The lifting platform of our crane is a welded girder with an upright at each end. Please design that upright. Heights count from its lower end, which stands on a foot plate. The top chord's underside is at 870 mm. The lower chord, 100 mm deep and 200 mm high, butts against the inner side at 390 mm. The upright must lie flush with it at front and back.

A deck arm, 80 mm wide and 120 mm high, is welded to the front at 160 mm, with two gussets below it; its middle is 90 mm in from the upright's outer face. A 20 mm plate with the guide rollers stands on the back, flush with the outer face.

The arm brings down up to 22 kN, centred 435 mm ahead of the front. Needed: 24 a year.

The arm bends the post about its thin direction: 22 kN × (435 + 50) mm = 10.7 kN m. A 180 × 100 × 8 hollow section carries that at about 82 MPa even without help from the roller plate behind it, so S355 has ample reserve.

The 100 mm side follows the chord's depth, and front and back come out flush. The 180 mm side puts the arm on the post's middle. It also bridges the 80 mm between the arm and the middle of the roller plate, which adds 22 × 0.08 = 1.8 kN m in the strong direction.

The post is sawn square to 870 mm. Everything else is welded on as it stands, so it needs no machining but one vent. What lies flush runs over the section's rounded corners, of 16 mm outer radius: the roller plate has only 4 of its 20 mm on the flat, and the lower chord's front and back walls have none. The grooves that this leaves must be filled with weld. Chord and foot plate close both ends. An 8 mm vent, 60 mm above the foot in the back wall, lets the air out during welding.

The part in FreeCAD (millimetres):

```python
"""End post."""

import FreeCAD as App
import Part
from FreeCAD import Vector

Y = Vector(0, 1, 0)


class Hollow:
    """EN 10219 section, outer corner radius 2 x wall"""

    def __init__(self, wide, high, wall):
        self.wide = wide
        self.high = high
        self.wall = wall


VENT = 8  # lets the air out of a closed tube while it is welded
GIRDER_FOOT = 530
TOP_CHORD = Hollow(100, 150, 6)
TOP_CHORD_Z = 1475
END_POST = Hollow(180, 100, 8)
CHORD_UNDER = TOP_CHORD_Z - TOP_CHORD.high / 2


def rounded_bar(wide, high, radius, length):
    """An upright bar centred on the z axis, with its long edges rounded."""
    bar = Part.makeBox(wide, high, length, Vector(-wide / 2, -high / 2, 0))
    upright = [e for e in bar.Edges if e.BoundBox.ZLength > length / 2]
    return bar.makeFillet(radius, upright)


def hollow(section, length):
    """A standing hollow section about the z axis; high is along y."""
    outer = rounded_bar(section.wide, section.high, 2 * section.wall, length)
    inner = rounded_bar(section.wide - 2 * section.wall, section.high - 2 * section.wall, section.wall, length)
    return outer.cut(inner)


post = hollow(END_POST, CHORD_UNDER - GIRDER_FOOT)
post = post.cut(Part.makeCylinder(VENT / 2, END_POST.wall, Vector(0, END_POST.high / 2, 60), -Y))

result = post
Part.show(result)
```
